A sweeping brush must go onto its motor by hand and come off the same way when worn. The hub between them is yours.

- Datum: the end of the motor's shaft, z up toward the motor. The shaft is 8 mm, 7 across its flat, which is 15 long, with an M4 thread in its end. The motor's bracket begins at z 14, the heads of the motor's four M3 screws, on a radius of 14, reach down to z 12.35, and the floor is 29 below the datum.
- The brush ring has a bore of 56.2 and stands from z −4 to 6, pushed on from below. Three grooves of 3.3 mm, centred on a radius of 28.2, take the drive.
- Torque: 1 N m, 2.5 at a stall.
- Pushing on should take about 30 N, pulling off about 55 N.

It runs wet and gritty. 2,000 a year.

Snap fingers want a springy plastic that doesn't swell in water: acetal, moulded in one piece. Only the D-shaped bore is in brass. The ring stops against a flange of 36 radius at z 6. Three 3 mm pins drive it; at a stall each bears 2.5 / 0.0282 / 3 = 30 N.

A D-bore in the acetal itself would be too weak for a stall. The shaft turns against half its flat, 2.65 wide and 11 long, and presses 3 × 2,500 / (2.65² × 11) = 97 MPa into the bore at the flat's edge; acetal yields at about 65, drawn brass above 200. So the bore is in a grooved brass hexagon, 13 across flats and 11 long, in a core of 20. Its six faces, 10 long without the groove, pass the torque on to the acetal at 3 × 2,500 / (6 × 3.75² × 10) = 9 MPa.

The hexagon is pressed in hot after moulding. Acetal shrinks by some 2% in the mould, and if it shrank onto the brass, the 2.5 of it outside the corners could crack in time. The moulded pocket is 12.75 across flats at its floor and 12.98 at its mouth; what melts there fills the groove and holds the brass. The program draws the hub as it is moulded, with this pocket. The bush is a piece of its own, cut from hexagon bar: its bore is 8.05 right through, 7.05 across the flat, and its groove is 1 wide, halfway along, and 12 across at the bottom. It is pressed in until it is flush with the hub's top.

Three fingers, 14 wide and 1.5 thick, lie between the pins, with slits of 4 beside them. They are curved in section, so their inner corners lie 1.44 from the neutral line. The barbs stand 0.55 outside the ring's bore. Bending that far about 10.5 from the root strains the finger 3 × 1.44 × 0.55 / 10.5² = 2.2%, which acetal bears many times. The barbs' backs slope, so a firm pull frees the ring. Both forces are to be tested.

Openings above the barbs let blades of the mould shape them without slides. The hub ends at z 11, 3 under the bracket and 1.35 under the heads of the motor's screws, and an M4 screw holds it from below.

CAD program (FreeCAD, mm):

```python
"""Side hub. Three slit fingers hold the brush ring: some 30 N should push it on, and 55 N pull it off over the barbs' sloping backs.
The end of the motor's shaft, the brief's datum, lies at z 21 here. This is the acetal moulding; the brass bush with the D-bore is a piece of its own."""

import math
import FreeCAD as App
import Part
from FreeCAD import Vector


def circle_of(radius, count, first=45, centre=(0, 0)):
    turns = [math.radians(first + 360 * k / count) for k in range(count)]
    return [(centre[0] + radius * math.cos(t), centre[1] + radius * math.sin(t)) for t in turns]


RIB_DRAFT = 0.6
SHUT_OFF = 3.3
SIDE_MOTOR_Z = 41
HUB_SEAT = 18  # where the hub's screw bears
HUB_POCKET = 12.75  # across its flats at the floor; the brass bush, 13 across flats and 11 long, is pressed in hot
HUB_FINGER, HUB_BARB = (14, 1.6, 4), 0.6  # wide, thick before the mould's blades take 0.1 off, and the slit at each side; how far the barb stands outside a radius of 28.05


def slope(degrees):
    return math.tan(math.radians(degrees))


def cone(d, z0, z1, at=(0, 0), draft=RIB_DRAFT):
    """A moulded rod: so thick at z0, and thinner toward z1."""
    height = abs(z1 - z0)
    return Part.makeCone(d / 2, d / 2 - height * slope(draft), height, Vector(*at, z0), Vector(0, 0, z1 - z0))


def tapered(outline, z0, z1, draft=RIB_DRAFT):
    """A moulded prism that narrows from z0 toward z1; outline(grow) gives its section."""
    sections = []
    for z in (z0, z1):
        points = [Vector(x, y, z) for x, y in outline(-abs(z - z0) * slope(draft))]
        sections.append(Part.makePolygon(points + points[:1]))
    return Part.makeLoft(sections, True, True)


def oblong(width, height, at=(0, 0)):
    """An outline for tapered(): a rectangle."""
    def outline(grow=0):
        x, y = width / 2 + grow, height / 2 + grow
        return [(at[0] + i * x, at[1] + j * y) for i, j in ((-1, -1), (1, -1), (1, 1), (-1, 1))]
    return outline


def revolved(*points, seam=0):
    """A turned body from points (radius, z), with its seam at the given angle."""
    corners = [Vector(r, 0, z) for r, z in points]
    face = Part.Face(Part.makePolygon(corners + corners[:1]))
    face.rotate(Vector(0, 0, 0), Vector(0, 0, 1), seam)
    return face.revolve(Vector(0, 0, 0), Vector(0, 0, 1), 360)


HUB_FINGERS = range(105, 360, 120)


def at_fingers(shape):
    return [shape.rotated(Vector(0, 0, 0), Vector(0, 0, 1), turn) for turn in HUB_FINGERS]


def finger_wedge():
    return tapered(oblong(20, HUB_FINGER[0] - 1, (28, 0)), 13, 34, -SHUT_OFF)


def barb_windows():
    """Blades of the mould form the fingers' outsides, from the hub's top down to the barbs."""
    crest, low = 28.1 + HUB_BARB, 17 - HUB_BARB
    blade = revolved((28, 17.1), (crest, low), (crest + 0.5, low), (crest + 0.5 + 17 * slope(SHUT_OFF), 33), (27.8, 33), seam=180)
    return at_fingers(blade.common(finger_wedge()))


def pocket_outline(grow=0):
    """The hexagon in which the brass bush sits, for tapered()."""
    return circle_of((HUB_POCKET + 2 * grow) / math.sqrt(3), 6, 0)


wide, thick, slit = HUB_FINGER
finger = revolved((28.2 - thick, 14), (27.5, 14), (28.05 + HUB_BARB, 16.2), (28.05 + HUB_BARB, 27), (28 - thick, 27), seam=180)
finger = finger.common(finger_wedge())

hub = revolved((2.25, HUB_SEAT), (10, HUB_SEAT), (10.2, 29.5), (25.5, 29.5), (25.7, 14), (27.4, 14), (27.85, 15), (28, 27), (36, 27), (35.95, 29.5), (28.5, 29.5),
               (26.5, 32), (2.1, 32))
hub = hub.cut(at_fingers(tapered(oblong(10, wide + 2 * slit, (25, 0)), 27, 0, -RIB_DRAFT)))
pegs = [cone(3, 27, 17, point) for point in circle_of(28.2, 3)]  # drive the brush ring
hub = hub.fuse(at_fingers(finger) + pegs).removeSplitter()
hub = hub.cut([tapered(pocket_outline, SIDE_MOTOR_Z - 20, 33, -RIB_DRAFT)] + barb_windows())

result = hub.removeSplitter()
Part.show(result)
```
